Students read the wavelength of our spectrophotometer from a turning dial, through a window to the left of the knob. Design the fixed pointer they read it against. The setting must be right within 3 nm, and an eye may look from 30 degrees to one side.

Distances are from the knob's axis, leftwards, and heights from the drive plate's top:

- Dial: 120 mm across, top face at 17 mm. Its lines are 0.2 mm wide, start at radius 54 mm and run inwards for 6 mm or more. They are 2 degrees apart, and one degree is one nanometre.
- Fixing: two M3 threads in the plate, at 68 and 76 mm.
- The plate ends at 86.5 mm.
- The cover is 23 mm above the plate.

The pointer carries no load, but it must never touch the dial. It works indoors, in the dry. One per instrument, 1,000 a year.

Reading error comes from the pointer's height over the dial and the width of its tip, so both are kept small. A strip of 0.5 mm stainless steel 304, laser-cut and bent twice, rises from the plate beside the dial and reaches in over it. The sheet keeps its shape and needs no paint that would thicken the tip.

The underside is 0.5 mm above the dial and the top face 1.0 mm. At radius 52 mm a nanometre is 52 x 3.14 / 180 = 0.91 mm, so an eye 30 degrees off misreads by 1.0 x tan 30 / 0.91 = 0.6 nm.

The strip is 8 mm wide and narrows over its last 8 mm to a 0.5 mm tip, about half a nanometre. The tip stops at radius 52 mm. It covers 2 mm of each line and leaves at least 4 mm in view.

The upright part passes the dial's rim with 2.2 mm to spare. Two screws, 8 mm apart, stop the pointer from swivelling, which would shift the reading.

CAD program (FreeCAD, mm):

```python
"""Pointer. Screwed to the drive plate; its point lies just over the ticks."""

import FreeCAD as App
import Part
from FreeCAD import Vector

BOX_TOP = 80
PLATE_T = 4
PLATE_TOP = BOX_TOP + PLATE_T
DIAL_Z = 100
DIAL_T = 1
CLIP_Z = DIAL_Z + DIAL_T
POINTER_W, POINTER_T, POINTER_R, POINTER_GAP, POINTER_POINT, POINTER_SCREWS = 8, 0.5, 1, 0.5, (8, 0.5), [(-76, 0), (-68, 0)]
POINTER_Z = CLIP_Z + POINTER_GAP + POINTER_T / 2 - PLATE_TOP
POINTER_LINE = [(-81, POINTER_T / 2), (-62.5, POINTER_T / 2), (-62.5, POINTER_Z), (-52, POINTER_Z)]  # from the knob's axis: heel, two bends, tip


def pointer_outline(tip):
    heel, taper, half, point = POINTER_LINE[0][0], tip - POINTER_POINT[0], POINTER_W / 2, POINTER_POINT[1] / 2
    corners = [(heel, -half), (taper, -half), (tip, -point), (tip, point), (taper, half), (heel, half)]
    points = [Vector(x, y, -2 * POINTER_Z) for x, y in corners]
    outline = Part.Face(Part.makePolygon(points + points[:1])).extrude(Vector(0, 0, 4 * POINTER_Z))
    for x, y in POINTER_SCREWS:
        outline = outline.cut(Part.makeCylinder(1.7, 4 * POINTER_Z, Vector(x, y, -2 * POINTER_Z)))
    return outline


def fillet_corners(shape, radius, corners):
    edges = [e for e in shape.Edges if any(e.CenterOfMass.isEqual(c, 1e-4) for c in corners)]
    return shape.makeFillet(radius, edges)


# the bent strip, first with sharp bends
heel, low, high, tip = [Vector(x, 0, z) for x, z in POINTER_LINE]
t = POINTER_T / 2
under = [heel + Vector(0, 0, -t), low + Vector(t, 0, -t), high + Vector(t, 0, -t), tip + Vector(0, 0, -t)]
over = [heel + Vector(0, 0, t), low + Vector(-t, 0, t), high + Vector(-t, 0, t), tip + Vector(0, 0, t)]
profile = Part.makePolygon(under + over[::-1] + under[:1])
profile.translate(Vector(0, -POINTER_W, 0))
pointer = Part.Face(profile).extrude(Vector(0, 2 * POINTER_W, 0))

# inside of the bends, then outside
pointer = fillet_corners(pointer, POINTER_R, [over[1], under[2]])
pointer = fillet_corners(pointer, POINTER_R + POINTER_T, [under[1], over[2]])

pointer = pointer.common(pointer_outline(POINTER_LINE[-1][0]))

result = pointer
Part.show(result)
```
